This body closes a small motor's magnetic circuit and bolts to a pump; 300,000 a year. Positions count from the screw circle's centre, depths from the mounting face.

- Pump: M3 screws, 5.5 mm heads, 57 mm circle, at 0°, 180°, -13.5° and 193.5°; they earth the body
- Room: 28 mm deep, 72 mm along 0°, 55 mm across
- Rotor: 20 mm across, 13.6 to 22.6 deep, on a 1.5 mm central pin
- Six poles 0.4 mm from it, at 30°, 105°, 150°, 210°, 285°, 330°
- Bobbin: 23.4 mm bore, base 23.6 deep; 8.5 × 4.1 mm lead spigot at -93°, 21 mm out
- Pole plate: steel, 47.98 mm across, underside 12.6 deep, fed by its rim
- Cover: underside 1.6 deep, 9.6 mm tabs at ±90°, shoulders to hold down at 49°, 131°, 211°, 329°
- Shaft load: 50 N across
- Assembly from above

The flux needs steel from the plate's rim to the rotor, so wall, floor, six teeth and ears are one stamping in 1 mm DC01, zinc plated. The volume pays for the draw and lancing tools. The sheet also fits the 1.3 mm between air gap and bobbin.

The 49.5 mm body leaves 1 mm beside the screw heads. A full flange would be 64 mm across and miss the 55 mm room, so it is trimmed to two ears.

The teeth are lanced outward from a 9.6 mm radius. Lanced inward, neighbouring tips would overlap near the centre and leave the pin's seat almost cut free.

Ironing the upper wall to 0.7 mm leaves a 0.2 mm ledge for the pole plate. The plate drops freely through the 48.1 mm mouth and grips only in the 47.9 mm band at the ledge.

Two rim notches support the cover's tabs. Four 2.4 mm lugs, staked from the wall over its shoulders, avoid threads in thin sheet.

CAD program (CadQuery, mm):

```python
"""Can. Heights count up from the floor's underside; the mounting face is at 24.6."""

from math import cos, pi, radians, sin
import cadquery as cq


def polar(r, angle):
    return r * cos(radians(angle)), r * sin(radians(angle))


SHEET, BEND_R, BEND_K = 1.0, 0.8, 0.38
BEND_LENGTH = pi / 2 * (BEND_R + BEND_K * SHEET)
CAN_R, CAN_H = 24.75, 24.6
BORE_R = CAN_R - SHEET
LEDGE_R, MOUTH_R = BORE_R + 0.2, BORE_R + 0.3  # the upper wall is ironed, which leaves a ledge for the pole plate
FLOOR_FILLET, RIM_FILLET = 2.0, 0.5
EAR_CIRCLE_R, EAR_ANGLE, EAR_HOLE_D, EAR_R = 28.5, 13.5, 4.0, 3.5  # for the pump's M3 screws, which also earth the can
EAR_HOLES = [polar(EAR_CIRCLE_R, a) for a in (0, -EAR_ANGLE, 180, 180 + EAR_ANGLE)]
NOTCH_W = 10.0
LUG_ANGLES, LUG_W, LUG_T = (49, 131, 211, 329), 2.4, 1.0
LUG_BACK = [(CAN_R, 22.9), (22.9, 23.9)]  # radius and height at its root and at its tip
POLES = 12
AIR_GAP = 0.4
MAGNET_R = 10.0
TOOTH_R = MAGNET_R + AIR_GAP
TOOTH_ROOT_R = TOOTH_R - BEND_R
TOOTH_H, TOOTH_W, TOOTH_TIP_W = 9.0, 4.2, 2.4
FLOOR_TEETH = [pole * 360 / POLES for pole in (1, 3.5, 5, 7, 9.5, 11)]
PLATE_Z = 12.0
DECK_Z = PLATE_Z + SHEET
WALL = 0.8
LEAD_ANGLE = -93
LEAD_R = 21.0
LEAD_PITCH = 4.4
LEAD_HOLE_D = 2.5
SPIGOT_W = LEAD_HOLE_D + 2 * WALL
LEAD_OPENING = (LEAD_PITCH, SPIGOT_W + 0.1)
COVER_Z = 23.0
COVER_T = 0.8
LIP_R, LIP_BEND_R = MOUTH_R - 0.15, 1.3
LIP_ROOT_R = LIP_R - COVER_T - LIP_BEND_R
ROTOR_PIN_D = 1.5
PIN_GRIP = 0.03


def tooth_outline():
    """A pole tooth lying flat, from one end of its root round to the other."""
    knee = TOOTH_ROOT_R + BEND_LENGTH
    side = [(TOOTH_ROOT_R, TOOTH_W / 2), (knee, TOOTH_W / 2), (knee + TOOTH_H - BEND_R, TOOTH_TIP_W / 2)]
    return [(x, -y) for x, y in side] + side[::-1]


def upright(x, side):
    """A finger bent up from a sheet on z = 0, its inner face at x; side is half its outline, (y, z), from the bend up."""
    bend = (
        cq.Workplane("YZ", origin=(x - BEND_R, 0, 0))
        .moveTo(0, SHEET / 2)
        .rect(2 * side[0][0], SHEET)
        .revolve(90, (0, SHEET + BEND_R), (-1, SHEET + BEND_R))
    )
    finger = (
        cq.Workplane("YZ", origin=(x, 0, 0))
        .polyline(side + [(-y, z) for y, z in side[::-1]])
        .close()
        .extrude(SHEET)
    )
    return bend.union(finger)


def pole_tooth():
    return upright(TOOTH_R, [(TOOTH_W / 2, SHEET + BEND_R), (TOOTH_TIP_W / 2, SHEET + TOOTH_H)])


def drawn_cup(flange_r):
    """The can as drawn and ironed, with its whole flange."""
    floor_r = FLOOR_FILLET + SHEET
    mouth_fillet = RIM_FILLET + CAN_R - MOUTH_R
    return (
        cq.Workplane("XZ")
        .moveTo(0, 0)
        .lineTo(CAN_R - floor_r, 0)
        .tangentArcPoint((CAN_R, floor_r), relative=False)
        .lineTo(CAN_R, CAN_H - SHEET - RIM_FILLET)
        .tangentArcPoint((CAN_R + RIM_FILLET, CAN_H - SHEET), relative=False)
        .lineTo(flange_r, CAN_H - SHEET)
        .lineTo(flange_r, CAN_H)
        .lineTo(MOUTH_R + mouth_fillet, CAN_H)
        .tangentArcPoint((MOUTH_R, CAN_H - mouth_fillet), relative=False)
        .lineTo(MOUTH_R, DECK_Z + SHEET)
        .lineTo(LEDGE_R, DECK_Z)
        .lineTo(LEDGE_R, PLATE_Z)
        .lineTo(BORE_R, PLATE_Z)
        .lineTo(BORE_R, SHEET + FLOOR_FILLET)
        .tangentArcPoint((BORE_R - FLOOR_FILLET, SHEET), relative=False)
        .lineTo(0, SHEET)
        .close()
        .revolve(360, (0, 0), (0, 1))
    )


staked = True

cup, tooth = drawn_cup(EAR_CIRCLE_R + 2 * EAR_R), pole_tooth()
(back_x, back_y), (front_x, front_y) = EAR_HOLES[:2]
slant = (back_x - front_x) / (back_y - front_y)
reach = EAR_R * (1 + slant**2) ** 0.5
corners = [(front_x + reach - EAR_R * slant, front_y - EAR_R), (back_x + reach + EAR_R * slant, back_y + EAR_R)]
chisel = (
    cq.Workplane("XZ")
    .polyline(LUG_BACK + [(r, CAN_H) for r, _ in LUG_BACK[::-1]])
    .close()
    .extrude(LUG_W / 2, both=True)
)
# the metal from the chisel's notch, folded onto the shoulder of a cover lip
lug = (
    cq.Workplane("XZ")
    .polyline(LUG_BACK + [(r, z - LUG_T) for r, z in LUG_BACK[::-1]])
    .close()
    .extrude(LUG_W / 2, both=True)
    .cut(
        cq.Workplane("XZ")
        .moveTo(LIP_ROOT_R, COVER_Z - LIP_BEND_R)
        .circle(LIP_BEND_R + COVER_T)
        .extrude(LUG_W, both=True)
    )
    .intersect(cq.Workplane("XY").circle((MOUTH_R + CAN_R) / 2).extrude(CAN_H))
)

trim = (
    cq.Workplane("XY")
    .polyline(corners + [(-x, y) for x, y in corners[::-1]])
    .close()
    .extrude(CAN_H)
    .edges("|Z")
    .fillet(EAR_R)
    .union(cq.Workplane("XY").circle(CAN_R).extrude(CAN_H))
    .cut(cq.Workplane("XY").pushPoints(EAR_HOLES).circle(EAR_HOLE_D / 2).extrude(CAN_H))
)
can = cup.intersect(trim).cut(
    cq.Workplane("XY", origin=(0, 0, COVER_Z)).box(NOTCH_W, 3 * CAN_R, CAN_H, centered=(True, True, False))
)

# pin hole, lead opening and tooth windows
can = can.cut(cq.Workplane("XY").circle((ROTOR_PIN_D - PIN_GRIP) / 2).extrude(2 * SHEET))
can = can.cut(
    cq.Workplane("XY")
    .pushPoints([polar(LEAD_R, LEAD_ANGLE)])
    .slot2D(sum(LEAD_OPENING), LEAD_OPENING[1], LEAD_ANGLE + 90)
    .extrude(2 * SHEET)
)
window = cq.Workplane("XY").polyline(tooth_outline()).close().extrude(2 * SHEET)
for angle in FLOOR_TEETH:
    can = can.cut(window.rotate((0, 0, 0), (0, 0, 1), angle))
    can = can.union(tooth.rotate((0, 0, 0), (0, 0, 1), angle))
for angle in LUG_ANGLES if staked else ():
    can = can.cut(chisel.rotate((0, 0, 0), (0, 0, 1), angle))
    can = can.union(lug.rotate((0, 0, 0), (0, 0, 1), angle))

result = can
```
